A hand pulls the mask drawer of a mask aligner open by a knob with an M4 bush, against about 5 N, and pushes it shut again; the part behind that knob must also take the drawer's loose runner home with it. Heights count from the runner's underside: the runner's front is a crossbar 8 high across the whole width, and the two guides that carry the holder end flush with it, 66.5 to 72.8 from the middle and 8.5 to 18.4 up. Above 18.4 the guides run on forward, 66.5 to 80.4 from the middle, the holder's underside is at 26.2, and the housing's mouth is 161 wide with its floor at -0.5 and its front face 4 ahead of the runner; the part is wiped with isopropanol, and we build 40 machines a year.

A flat plate does both jobs. Screwed to the guides, it moves with the holder, and its lower part overlaps the runner's crossbar and pushes it in. It is laser-cut from 5052 sheet and anodised.

At 3 mm it lies inside the mouth, 1 mm behind the housing's face. The two M3 screws are 139 apart, and a pull of 5 N bows the plate by 5 x 139³ / (48 x 70,000 x 58) = 0.07 mm.

The outline is 160 wide up to a height of 18, which leaves 0.5 to each side of the mouth. Above that it narrows to 132.2 to pass between the guides, and it ends 0.4 under the holder.

The knob's screw comes from behind. Its hole is 13.5 up, so that the 7.6 head clears the top of the crossbar by 1.7. The two outer holes are at the same height.

The model, in FreeCAD:

```python
"""Drawer front, about the knob's hole, 13.5 above the runner's underside.

y is up, and z points forward from the face that lies on the guides. The constants' heights count from the bench, but FLANGE_Z from the runner's underside.
"""

import math

import FreeCAD as App
import Part
from FreeCAD import Vector

CLEARANCE = {3: 3.4, 4: 4.5, 5: 5.5, 6: 6.6, 8: 9}
CAP_HEAD = {2: 3.8, 3: 5.5, 4: 7, 5: 8.5, 6: 10, 8: 13}

DRAW = 150
STAGE_BORE = 160
FLOOR_Z = 137
FLOOR_RIM = 5
HOUSING_Z = FLOOR_Z + FLOOR_RIM
HOUSING_H = 124
RIM_GAP = 0.2  # the holder glides over the housing
HOLDER_Z = HOUSING_Z + HOUSING_H + RIM_GAP
MOUTH_HALF = STAGE_BORE / 2 + 0.5
DRAW_STAGE = DRAW / 2
RUNNER_Z = 240
RUNNER_X = (-84, 66)
RUNNER_BAR = 8
FLANGE_Y = (73, 83.9)
FLANGE_Z = (12.5, 18.4)
GUIDE_WEB = (66.5, FLANGE_Y[0] - 0.2)
GUIDE_STOP = (RUNNER_X[0] + RUNNER_BAR + DRAW_STAGE + CAP_HEAD[3] / 2, 69.6)
PULL_Z = 253.5
DRAWER_FRONT_T = 3


def outline(corners):
    """A face through corners (u, v, radius)."""
    points = [Vector(u, v, 0) for u, v, radius in corners]
    arcs = []
    for i, (u, v, radius) in enumerate(corners):
        point = points[i]
        back = (points[i - 1] - point).normalize()
        ahead = (points[(i + 1) % len(points)] - point).normalize()
        half = back.getAngle(ahead) / 2
        inward = (back + ahead).normalize()
        reach = radius / math.tan(half)
        middle = point + inward * (radius / math.sin(half) - radius)
        arcs.append((point + back * reach, middle, point + ahead * reach))

    edges = []
    for i, (start, middle, end) in enumerate(arcs):
        edges.append(Part.LineSegment(arcs[i - 1][2], start).toShape())
        edges.append(Part.Arc(start, middle, end).toShape())
    return Part.Face(Part.Wire(edges))


side = [
    (MOUTH_HALF - 0.5, RUNNER_Z, 1),
    (MOUTH_HALF - 0.5, RUNNER_Z + FLANGE_Z[1] - 0.4, 1),
    (GUIDE_WEB[0] - 0.4, RUNNER_Z + FLANGE_Z[1] - 0.4, 0.5),
    (GUIDE_WEB[0] - 0.4, HOLDER_Z - 0.4, 1),
]
corners = [(y, z - PULL_Z, r) for y, z, r in side] + [(-y, z - PULL_Z, r) for y, z, r in side[::-1]]
plate = outline(corners).extrude(Vector(0, 0, DRAWER_FRONT_T))

holes = [
    Part.makeCylinder(CLEARANCE[3] / 2, DRAWER_FRONT_T, Vector(x, 0, 0))
    for x in (-GUIDE_STOP[1], GUIDE_STOP[1])
]
holes.append(Part.makeCylinder(CLEARANCE[4] / 2, DRAWER_FRONT_T))

result = plate.cut(holes)
Part.show(result)
```
